In a robot's spring balancer, three nested compression springs push on this part, and it pulls a rod. At full stroke they push with 41 kN together, about 21 of it from the outer spring.

The springs have inside diameters of 192, 144 and 106 mm and wire of 26, 20 and 15 mm. All have the same length and must be compressed alike. Their far seats are stepped: the middle spring's lies 10 mm nearer to this part than the inner one's, and the outer's 20 mm nearer. Each spring must be centred here.

The rod is 50 mm thick, comes through the springs, and has an M20 thread in its end. The cylinder's bore is 250 mm, as cast, and must not be touched. A cover lies about 35 mm behind the inner spring's seat at the start of the stroke. 1,200 a year.

Everything here is round and concentric, so I turn it from C45 bar and blacken it.

The far seats step by 10 mm, so mine step back by the same amount: inner, middle, outer. All three springs then have equal length. Each step also makes the spigot for the next spring. The spigots are 104, 142 and 190 mm, 2 mm smaller than the springs' bores.

The outer flange is 238 mm across, which leaves 6 mm to the cast bore, and 10 mm thick. The outer spring pushes about 14 mm outside its root: 21,000 × 14 / (π × 190) = 490 N·mm per mm, or about 30 N/mm².

The rod's end sits in a 14 mm deep socket. One M20 screw holds it through 24 mm of steel, and 41 kN over 245 mm² gives it 167 N/mm². Its head is sunk 20 mm, so the back is flush, 30 mm behind the inner seat and clear of the cover.

The part in CadQuery (millimetres):

```python
"""Piston. Z runs along the rod, away from the cover; z = 0 is the middle of the eye at the rod's far end, so the inner spring's seat is z = -612."""

import cadquery as cq

ROD_D = 50
ROD_ENDS = (-598, -90)
SPRINGS = {"Outer spring": (244, 26, 7, "right"), "Middle spring": (184, 20, 9.5, "left"), "Inner spring": (136, 15, 13, "right")}
SPRING_FACE = -612
SPRING_STEP = 10
SPIGOT_PLAY = 2
PISTON_D = 238
PISTON_ENDS = (-642, -584)
SETBACKS = {name: SPRING_STEP * (2 - k) for k, name in enumerate(SPRINGS)}
PISTON_STEPS = [PISTON_ENDS[0], *(SPRING_FACE - back for back in SETBACKS.values()), PISTON_ENDS[1]]
CHAMFER = 1

# The head, then a spigot inside each spring
piston = (
    cq.Workplane("XY", origin=(0, 0, PISTON_STEPS[0]))
    .circle(PISTON_D / 2)
    .extrude(PISTON_STEPS[1] - PISTON_STEPS[0])
    .edges("%CIRCLE")
    .chamfer(CHAMFER)
)
for (outside, wire, *_), start, end in zip(SPRINGS.values(), PISTON_STEPS[1:], PISTON_STEPS[2:]):
    piston = (
        piston.faces(">Z")
        .workplane()
        .circle(outside / 2 - wire - SPIGOT_PLAY / 2)
        .extrude(end - start)
        .faces(">Z")
        .edges()
        .chamfer(CHAMFER)
    )

# The rod's seat and the screw's hole from above, the screw head's recess from below
piston = (
    piston.faces(">Z")
    .workplane()
    .cboreHole(22, ROD_D + 0.1, PISTON_ENDS[1] - ROD_ENDS[0])
    .faces("<Z")
    .workplane()
    .hole(32, -622 - PISTON_ENDS[0])
)

# Chamfers on the mouths of the bores and on both ends of the screw's hole
smallest = cq.selectors.RadiusNthSelector(0)
result = (
    piston.faces(">Z")
    .edges(smallest)
    .chamfer(CHAMFER)
    .faces("<Z")
    .edges(smallest)
    .chamfer(CHAMFER)
    .edges(smallest)
    .chamfer(CHAMFER)
)
```
